We need the body for one module of a 38 g, two-module walking robot. Datum: middle of the roof's top face, x right, y rearward, z up, in mm.

- Two gearmotors, 6.0 across and 18.4 long, lie on the axis y −4.16, z −4.19, with output faces at x ±19.9. Each reacts 25 mN m.
- A 25 × 12 × 7 cell lies below them. It goes in from the rear, and its two 0.9 wires leave there near x 11.
- Soft 7.0 square plugs pass through the end walls (outer faces y ±8.375) at z −7.5, with 13 square flanges inside. Either one can bend its wall with 50 N mm.
- Each leg's flap, 0.1 thick, sits against a face at y 8.375, x 23 to 35, z 0 to −5 (and mirrored). Its slots, 2.8 × 0.6, are centred at x 25.7, z −1.6 and x 32.2, z −3.3.
- A circuit board stands on the roof on four pads 2.0 high; four motor wires rise to it near the middle.

Dry rooms. 40 a year, a gram or two each.

At a gram or two the walls have to be film, so I fold the whole body from one laser-cut blank of 0.1 mm acetate. Forty a year wouldn't pay for a mould.

The box is 44.5 × 16.75 × 15 mm. Four double-layer ribs, at x ±13.2 and ±18.3, stiffen it and carry each motor at two places. Their holes are 6.05 mm, which leaves room for epoxy. At 25 mN m the glue sees (25 / 3) / (4 × 0.1 × π × 6) = 1.1 MPa.

The windows are 6.7 mm square, so they grip the 7.0 mm plugs. Arms 5 mm wide reach out to x ±35.2 for the legs. Two straps under each arm close it into a box and end in eared tabs that pass through the leg's slots.

The rear wall is a hatch. Eared tabs on all four ribs, three tabs at its foot and the straps' tabs hold it unglued, so tweezers can open it once the legs and spine are off. A notch lets the cell's wires out, and a 7.5 mm hole in the roof passes the motors'.

The model, in CadQuery:

```python
"""Body."""

import math
import cadquery as cq

FILM = 0.1
CREASE_R = 0.1
SLIT = 0.3  # between panels that lie side by side in the blank
PLAY = 0.05  # between a panel's edge and the panel that it faces
DASH, DASH_W, DASH_PITCH = 2.0, 0.4, 4.2  # perforation of the creases
SLOT_L, SLOT_W = 2.8, 0.6  # a tab passes with its ears folded back: 0.4 thick, and 0.4 wider than its neck
SLOT_EDGE = 0.15  # at the hips and the hatch's foot, from a tab's mid-plane to the slot's edge that locates it
TAB_NECK_W, TAB_W, TAB_H, TAB_R = 2.4, 5.5, 1.35, 0.6
SLIGHT_FOLD, SHARP_FOLD = 45, 140  # under the first angle a crease has no dashes, and from the second it has wider ones
BODY_W, BODY_L, BODY_H = 44.5, 16.75, 15.0
RIB_X = (13.2, 18.3)
RIB_LIP = 1.0
FOOT_TAB_REACH = 1.4  # from a rib to the slot of its foot lock
CORNER_NOTCH_X, CORNER_NOTCH_Y = 9.8, 5.2  # where the floor's rear corners are cut away
ROOF_HOLE_D, ROOF_TAB_Y = 7.5, 1.6
EYE_W, EYE_H, EYE_D, EYE_DEPTH, EYE_SLOT_L = 3.6, 3.0, 1.4, 4.0, 4.3
EYE_EARS_W, EYE_NECK = 6.0, FILM + 2 * PLAY  # ears on the eye tabs lock the hatch to all four ribs
SMALL_EYE_W, SMALL_EYE_H, SMALL_EYE_D = 2.3, 1.8, 0.8
PORT_D, PORT_X, PORT_DEPTH = 2.5, 1.65, 2.1  # the two round holes over each window
ACCESS_H, ACCESS_DEPTH = 4.0, 11.4  # tweezer windows between the ribs
HATCH_TAB_X, FLOOR_LIP = 6.9, 2.0
MIDDLE_TAB_W, MIDDLE_TAB_NECK_W = 7.7, 5.5  # under the plug: it takes the spine's pull straight into the floor
LEAD_NOTCH_X, LEAD_NOTCH = 11.2, (2.6, 3.2)  # in the hatch's lower edge, for the cell's leads
ANCHOR_END, ANCHOR_W = 35.2, 5.0
ANCHOR_TAB_W = 4.2
STRAPS = ((25.7, 6.2, 165, 1), (32.2, 6.0, 143, -1))  # x, width, angle, room
CAP_H = 2.4
MOTOR_Y, MOTOR_Z = -4.16, -4.19
FLAP_GLUE = 0.05  # transfer adhesive over the whole flap fixes the hip to the arm, and peels off when a leg is worn
MOTOR_D = 6.0
GLUE_GAP = 0.05  # on the diameter
MOTOR_SEAT_D = MOTOR_D + GLUE_GAP  # a ring of epoxy at each rib takes torque and end load, and ties the rib's leaves
LOCK_DEPTH = 7.5  # of the plugs' middle, under the roof
WINDOW_SIDE = 6.7
SIDES = (-1, 1)


def allowance(angle):
    return math.radians(abs(angle)) * (CREASE_R + FILM / 2)


def setback(angle):
    """From a crease's line to the corner in which the mid-planes of its two panels meet."""
    return (CREASE_R + FILM / 2) * math.tan(math.radians(abs(angle)) / 2) - allowance(angle) / 2


CORNER = setback(90) + FILM / 2  # from a square crease's line to its outer corner


def mirrored(crease, side):
    start, end, angle = crease
    return (side * start[0], start[1]), (side * end[0], end[1]), angle


def dashes(crease):
    """The places of a crease's perforations, spread evenly about its middle."""
    start, end = cq.Vector(crease[0]), cq.Vector(crease[1])
    way, count = (end - start).normalized(), math.floor(((end - start).Length + 2 * SLIT) / DASH_PITCH)
    heading = math.degrees(math.atan2(way.y, way.x))
    middle = (start + end) * 0.5
    return [cq.Location(middle + way * ((k - (count - 1) / 2) * DASH_PITCH), (0, 0, 1), heading) for k in range(count)]


def perforation(creases):
    cuts = []
    for crease in creases:
        angle = abs(crease[2])
        if angle >= SLIGHT_FOLD:
            width = DASH_W if angle < SHARP_FOLD else SLOT_W
            dash = cq.Workplane("XY").box(DASH, width, FILM, centered=(True, True, False)).val()
            cuts += [dash.moved(place) for place in dashes(crease)]
    return cuts


def folded(blank, creases, base, place):
    """The panels and bends of a blank; the panel that holds the point base lies at place."""
    up, zones, bridges = cq.Vector(0, 0, 1), [], []
    for start, end, angle in creases:
        start, end, half = cq.Vector(start), cq.Vector(end), allowance(angle) / 2
        left = up.cross(end - start).normalized()
        corners = [start - left * half, end - left * half, end + left * half, start + left * half]
        zone = cq.Face.makeFromWires(cq.Wire.makePolygon(corners, close=True))
        zones.append(cq.Solid.extrudeLinear(zone, up * FILM))
        upright = cq.Face.makeFromWires(cq.Wire.makePolygon([start, end, end + up * FILM, start + up * FILM], close=True))
        bridges += [(angle, section, way, half) for section in upright.intersect(blank).Faces() for way in (left, -left)]
    panels = blank.cut(*zones).Solids()

    def panel_at(point):
        return next(k for k, panel in enumerate(panels) if panel.isInside(point))

    bridges = [
        (angle, section, way, half, *(panel_at(section.Center() + way * (s * (half + 0.01))) for s in SIDES))
        for angle, section, way, half in bridges
    ]
    queue, solids = [panel_at(cq.Vector(base[0], base[1], FILM / 2))], []
    poses = {queue[0]: place}
    for done, panel in enumerate(queue):
        solids.append(panels[panel].moved(poses[panel]))
        for angle, section, way, half, near, far in bridges:
            if near == panel and far not in queue[:done]:
                pivot = section.Center() - way * half + up * math.copysign(CREASE_R + FILM / 2, angle)
                axis = way.cross(up) * math.copysign(1, angle)
                bend = cq.Solid.revolve(section.translate(way * -half), abs(angle), pivot, pivot + axis)
                solids.append(bend.moved(poses[panel]))
                if far not in poses:
                    turn = cq.Location(cq.Vector(0, 0, 0), axis, abs(angle))
                    poses[far] = poses[panel] * cq.Location(pivot) * turn * cq.Location(pivot * -1 - way * (2 * half))
                    queue.append(far)
    return solids[0].fuse(*solids[1:], glue=True).clean()


def patch(u0, u1, v0, v1):
    return cq.Workplane("XY").box(u1 - u0, v1 - v0, FILM, centered=False).translate((u0, v0, 0))


def put(piece, u, v, angle=0):
    """A tab or an opening, turned about its root and moved to its place in the blank."""
    return piece.rotate((0, 0, 0), (0, 0, 1), angle).translate((u, v, 0))


def locking_tab(width=TAB_W, neck=SLIT, neck_width=TAB_NECK_W):
    """A tab toward +v whose ears spring open behind its slot."""
    return (
        patch(-width / 2, width / 2, neck, neck + TAB_H)
        .edges("|Z and >Y")
        .fillet(TAB_R)
        .union(patch(-neck_width / 2, neck_width / 2, -SLIT, neck))
    )


def locating_slot(room, neck_width=TAB_NECK_W):
    """One edge lies close to the tab; the room for its folded ears lies toward +v (1) or -v (-1)."""
    return (
        cq.Workplane("XY")
        .box(neck_width + SLOT_L - TAB_NECK_W, SLOT_W, FILM, centered=(True, True, False))
        .translate((0, room * (SLOT_W / 2 - SLOT_EDGE), 0))
    )


def lance(neck):
    """The opening from which a locking tab is cut in the middle of a panel."""
    head, stem = TAB_W / 2 + SLIT, TAB_NECK_W / 2 + SLIT
    return patch(-head, head, neck - SLIT, neck + TAB_H + SLIT).union(patch(-stem, stem, -SLIT, neck))


def eye_tab(width, height, hole, ears=0.0):
    """A tab toward +v with an eye by which tweezers draw it through its slot; ears: the width over its ears, if it locks."""
    tab = patch(-width / 2, width / 2, 0, height).edges("|Z and >Y").fillet(width / 3)
    if ears:
        tab = tab.union(locking_tab(ears, EYE_NECK, width))
    return tab.pushPoints([(0, height - width / 2)]).circle(hole / 2).cutBlind(FILM)


ROOF_V = BODY_L / 2 - CORNER
RIB_RISE = BODY_H - FILM - PLAY - (CREASE_R + FILM) - CORNER + allowance(180) / 2  # from a rib's foot crease to its top crease
FLOOR_U = RIB_X[0] - CREASE_R - CORNER
BRIDGE_LIFT = FILM + PLAY  # the strip between two ribs lies above the floor, and their foot locks pass under it
BRIDGE_W = RIB_X[1] - RIB_X[0] - 2 * (CREASE_R + CORNER)
BRIDGE_U = FLOOR_U + 2 * RIB_RISE - BRIDGE_LIFT + BRIDGE_W / 2  # its middle in the flat
RIB_TOPS = (FLOOR_U + RIB_RISE, 2 * BRIDGE_U - FLOOR_U - RIB_RISE)
LIP_ROOT_U = RIB_TOPS[1] + RIB_RISE
FOOT_LOCKS = ((FLOOR_U, 1), (LIP_ROOT_U, -1))  # the crease at which each begins, and the way it points
FOOT_TAB_RUN = FOOT_TAB_REACH + CREASE_R + FILM / 2  # from there to its own crease
STRAP_V = BODY_L / 2 - ANCHOR_W + CORNER
STRAP_REACH = 0.7  # from a strap's last crease to the arm's rear face


def wall_v(depth):
    """How far out in the flat a wall's point lies that is so deep under the roof."""
    return ROOF_V + depth - CORNER


FLOOR_V = -wall_v(BODY_H - CORNER)


def floor_v(y):
    return FLOOR_V - (y + BODY_L / 2 - CORNER)


def strap_run(angle):
    """The v of a strap's second crease, and the height at which its tab leaves the arm."""
    slope, radius = math.radians(180 - angle), CREASE_R + FILM / 2
    y = STRAP_V + allowance(angle) / 2 - radius * math.sin(slope)
    z = -FILM - CREASE_R - radius * math.cos(slope)
    length = (BODY_L / 2 - STRAP_REACH - y) / math.cos(slope)
    return STRAP_V - allowance(angle) / 2 - length + setback(180 - angle), z - length * math.sin(slope)


RIB_FRONT, RIB_REAR = (floor_v(s * (BODY_L / 2 - FILM - PLAY)) for s in SIDES)
RIB_TOP_END = floor_v(ROOF_TAB_Y) + TAB_W / 2 + SLIT


def body_creases():
    """In the order of folding: ribs from the outside in, anchor arms, then floor, front wall and hatch."""
    tab_v, beside = floor_v(MOTOR_Y), TAB_NECK_W / 2 + SLIT

    def top(u):
        return (u, RIB_FRONT), (u, RIB_TOP_END), 180

    def foot(u, front=RIB_FRONT, rear=RIB_REAR):
        return (u, front), (u, rear), -90

    half = [foot(u + way * FOOT_TAB_RUN, tab_v + TAB_NECK_W / 2, tab_v - TAB_NECK_W / 2) for u, way in FOOT_LOCKS]
    half += [
        foot(LIP_ROOT_U, tab_v - beside),
        top(RIB_TOPS[1]),
        foot(BRIDGE_U + BRIDGE_W / 2),
        foot(BRIDGE_U - BRIDGE_W / 2),
        top(RIB_TOPS[0]),
        foot(FLOOR_U, tab_v - beside, floor_v(CORNER_NOTCH_Y)),
    ]
    cap_u = ANCHOR_END + allowance(90) / 2
    half.append(((cap_u, STRAP_V - SLIT), (cap_u, strap_run(STRAPS[1][2])[0] + SLIT), -90))
    for x, width, angle, room in STRAPS:
        v = strap_run(angle)[0]
        left, right = x - width / 2, x + width / 2
        half += [((left, v), (right, v), angle - 180), ((left, STRAP_V), (right, STRAP_V), -angle)]
    across = [(FLOOR_U - 2 * SLIT, FLOOR_V), (BODY_W / 2, -ROOF_V), (ANCHOR_END, ROOF_V)]
    return [mirrored(c, side) for side in SIDES for c in half] + [((-u, v), (u, v), -90) for u, v in across]


def body_blank():
    front, rear = RIB_FRONT, RIB_REAR
    hatch_v, root_u = wall_v(BODY_H - FILM - PLAY), FLOOR_U - 2 * SLIT
    notch_v = front + SMALL_EYE_H + SLIT

    def rib_u(depth):
        return RIB_RISE - (BODY_H - depth - CORNER)  # from the top crease

    # Roof, hatch, front wall and floor; the right half is drawn and mirrored
    blank = (
        patch(0, BODY_W / 2, notch_v, hatch_v)
        .union(patch(0, RIB_X[1] + SLOT_W, front + SLIT + FILM, notch_v))
        .union(patch(0, root_u, floor_v(BODY_L / 2 + FLOOR_LIP), notch_v))
        .union(patch(0, LIP_ROOT_U + RIB_LIP, rear, front))
        .cut(patch(CORNER_NOTCH_X, FLOOR_U + SLIT, floor_v(BODY_L / 2 + FLOOR_LIP), floor_v(CORNER_NOTCH_Y)))
    )
    for x, width, neck_width in ((0, MIDDLE_TAB_W, MIDDLE_TAB_NECK_W), (HATCH_TAB_X, TAB_W, TAB_NECK_W)):
        blank = blank.union(put(locking_tab(width, SLIT, neck_width), x, hatch_v))
        # its rear edge takes the spine's pull
        blank = blank.cut(put(locating_slot(1, neck_width), x, floor_v(BODY_L / 2 - FILM / 2)))

    # Double ribs: motor seats, a tab through the roof, tabs through both walls
    for x, top in zip(RIB_X, RIB_TOPS):
        seats = [(top + s * rib_u(-MOTOR_Z), floor_v(MOTOR_Y)) for s in SIDES]
        blank = blank.pushPoints(seats).circle(MOTOR_SEAT_D / 2).cutBlind(FILM)
        # The top crease is slit behind the tab
        blank = blank.cut(patch(top - SLIT, top + SLIT, rear, RIB_TOP_END))
        neck = 2 * (FILM + PLAY) + CREASE_R + FILM
        root = (top - allowance(180) / 2, floor_v(ROOF_TAB_Y), -90)
        blank = blank.cut(put(lance(neck), *root)).union(put(locking_tab(neck=neck), *root))
        blank = blank.union(put(locking_tab(), top + rib_u(LOCK_DEPTH), front))
        blank = blank.union(put(eye_tab(SMALL_EYE_W, SMALL_EYE_H, SMALL_EYE_D), top - rib_u(LOCK_DEPTH), front))
        for s in SIDES:
            blank = blank.union(put(eye_tab(EYE_W, EYE_H, EYE_D, EYE_EARS_W), top + s * rib_u(EYE_DEPTH), rear, 180))
        for v, length in ((ROOF_TAB_Y, SLOT_L), (-wall_v(LOCK_DEPTH), SLOT_L), (wall_v(EYE_DEPTH), EYE_SLOT_L)):
            blank = blank.pushPoints([(x, v)]).rect(SLOT_W, length).cutBlind(FILM)
    blank = (
        blank.pushPoints([(sum(RIB_X) / 2, -wall_v(ACCESS_DEPTH))])
        .rect(RIB_X[1] - RIB_X[0] - SLOT_W, ACCESS_H)
        .cutBlind(FILM)
    )

    # Foot locks: a tab from the floor and one from the lip pass under the ribs, and up through the strip between them
    for u, way in FOOT_LOCKS:
        # The foot crease is slit in front of the tab
        blank = blank.cut(patch(u - SLIT, u + SLIT, floor_v(MOTOR_Y), front))
        neck = FOOT_TAB_RUN + 2 * BRIDGE_LIFT - CORNER
        root = (u, floor_v(MOTOR_Y), -90 * way)
        blank = blank.cut(put(lance(neck), *root)).union(put(locking_tab(neck=neck), *root))
        slot_u = BRIDGE_U - way * ((RIB_X[1] - RIB_X[0]) / 2 - FOOT_TAB_REACH)
        blank = blank.pushPoints([(slot_u, floor_v(MOTOR_Y))]).rect(SLOT_W, SLOT_L).cutBlind(FILM)

    # Anchor arm, with its straps and end cap
    blank = blank.union(patch(BODY_W / 2, ANCHOR_END, STRAP_V + 2 * SLIT, wall_v(ANCHOR_W)))
    for x, width, angle, room in STRAPS:
        v, z = strap_run(angle)
        shoulder = v - STRAP_REACH + FILM + PLAY
        blank = (
            blank.union(patch(x - width / 2, x + width / 2, shoulder, STRAP_V + 2 * SLIT))
            .union(put(locking_tab(ANCHOR_TAB_W, 2 * (FILM + PLAY) + FLAP_GLUE), x, shoulder, 180))
            .cut(put(locating_slot(room), x, wall_v(-z)))
        )
    near, far, root = STRAP_V - 2 * SLIT, v + 2 * SLIT, ANCHOR_END + SLIT
    cap = [(ANCHOR_END, near), (ANCHOR_END, far), (root, far), (root + CAP_H, (near + 2 * far) / 3), (root, near)]
    blank = blank.union(cq.Workplane("XY").polyline(cap).close().extrude(FILM))

    blank = (
        blank.pushPoints([(PORT_X, s * wall_v(PORT_DEPTH)) for s in SIDES])
        .circle(PORT_D / 2)
        .cutBlind(FILM)
        .mirror("YZ", union=True)
    )

    notch_w, notch_h = LEAD_NOTCH
    blank = (
        blank.pushPoints([(0, 0)])
        .circle(ROOF_HOLE_D / 2)
        .cutBlind(FILM)
        .cut(patch(LEAD_NOTCH_X - notch_w / 2, LEAD_NOTCH_X + notch_w / 2, hatch_v - notch_h, hatch_v))
        .pushPoints([(0, s * wall_v(LOCK_DEPTH)) for s in SIDES])
        .rect(WINDOW_SIDE, WINDOW_SIDE)
        .cutBlind(FILM)
    )
    return blank.val().cut(*perforation(body_creases()))


BODY_BASE, BODY_PLACE = (ROOF_HOLE_D, 0.0), cq.Location((0, 0, -FILM))

result = cq.Workplane(obj=folded(body_blank(), body_creases(), BODY_BASE, BODY_PLACE))
```
